Under the control console of a dispensing machine there is a small drawer for nozzles and hand tools, 30 N at most. We have its front plate and its runner, and need the tray between them.

Take the middle of the front plate's rear face, at the runner's floor, as zero. The steel runner begins there and is 237 mm wide inside. Lips over both sides leave 60.5 mm of height and reach in to 108 mm from the middle. The runner's bends have an inside radius of 1.5 mm. An M4 stop screw, 198.5 mm back on the centre line, enters the tray from below. Its head slides in the runner's slot and gives 150 mm of travel. A magnet at the rear, 24 mm wide and 7 to 18 mm above the floor, must hold the drawer shut. Its face is 218.5 mm back.

Build rate: 120 a year.

The magnet needs steel at the back, so the tray is 1.5 mm DC01, laser-cut, bent and powder coated. Its front stays open and is welded to the front plate.

At 236 mm wide it has 0.5 mm of play on each side. The side walls are 59 mm high, 1.5 mm below the runner's lips, and so end where the runner's bends begin. At 60 mm their square top edges would have only 1.5 - √(1² + 1²) = 0.09 mm left in the bends, which the powder coat fills, so the drawer would jam. The price is that the drawer's front sags about 3 mm when it is out.

The lips matter when the drawer is out: 65 mm of the side walls stays in the runner, and the load's centre is about 41 mm in front of it. The tray's own 10 N act 26 mm in front, and the front plate's 3 N 151 mm in front. The lips then hold the walls down with (30 × 41 + 10 × 26 + 3 × 151) / 65 = 30 N.

The rear wall ends exactly at the magnet's face. It is 56 mm high. The side and rear walls stop short of each other at the corners, so they fold without colliding and need no corner weld. A 5.4 mm hole takes a self-clinching M4 nut for the stop screw.

CAD program (FreeCAD, mm):

```python
"""Drawer tray. y = 0 is the front plate's front face, 1.5 in front of the brief's zero."""

import math
import FreeCAD as App
import Part
from FreeCAD import Vector

UP = Vector(0, 0, 1)
FRONT = Vector(0, -1, 0)
BOTH = (-1, 1)

CLINCH = {3: (4.2, 6.3, 1.5), 4: (5.4, 7.9, 2), 5: (6.4, 8.7, 2)}  # self-clinching nuts: hole, body, height
SKIN = 1.5
DRAWER = (236, 220, 59)  # its side walls end where the runner's upper bends begin
# diameter, length, the way that the shank points, and where the heads bear
DRAWER_STOP_SCREWS = (4, 5, UP, [Vector(0, DRAWER[1] - 20, 0)])  # its head runs in the runner's slot


def clinch(shape, fastening):
    """Holes for these screws' self-clinching nuts."""
    d, length, way, seats = fastening
    for p in seats:
        shape = shape.cut(Part.makeCylinder(CLINCH[d][0] / 2, length, p, way))
    return shape


def flange(a, b, back, rise, height, t):
    """A leg and its bend, up from a sheet's edge. a to b: the outer corner; back: the way along the sheet; rise: the way along the leg. The inner radius is the thickness."""

    def at(u, v):
        return a + back * u + rise * v

    outer = 2 * t * (1 - math.sqrt(0.5))
    inner = t * (2 - math.sqrt(0.5))
    profile = Part.Wire([
        Part.LineSegment(at(0, height), at(0, 2 * t)).toShape(),
        Part.Arc(at(0, 2 * t), at(outer, outer), at(2 * t, 0)).toShape(),
        Part.LineSegment(at(2 * t, 0), at(2 * t, t)).toShape(),
        Part.Arc(at(2 * t, t), at(inner, inner), at(t, 2 * t)).toShape(),
        Part.LineSegment(at(t, 2 * t), at(t, height)).toShape(),
        Part.LineSegment(at(t, height), at(0, height)).toShape(),
    ])
    return Part.Face(profile).extrude(b - a)


half, end, edge = DRAWER[0] / 2, DRAWER[1], 2 * SKIN + 0.5
bend = 2 * SKIN  # the bends' outer radius: the flat floor ends this far from the outer faces

tray = Part.makeBox(2 * (half - bend), end - bend - SKIN, SKIN, Vector(bend - half, SKIN, 0))
legs = []
for s in BOTH:
    legs.append(flange(Vector(s * half, SKIN, 0), Vector(s * half, end - edge, 0), Vector(-s, 0, 0), UP, DRAWER[2], SKIN))
legs.append(flange(Vector(edge - half, end, 0), Vector(half - edge, end, 0), FRONT, UP, DRAWER[2] - 3, SKIN))
tray = tray.multiFuse(legs).removeSplitter()
tray = clinch(tray, DRAWER_STOP_SCREWS)

result = tray
Part.show(result)
```
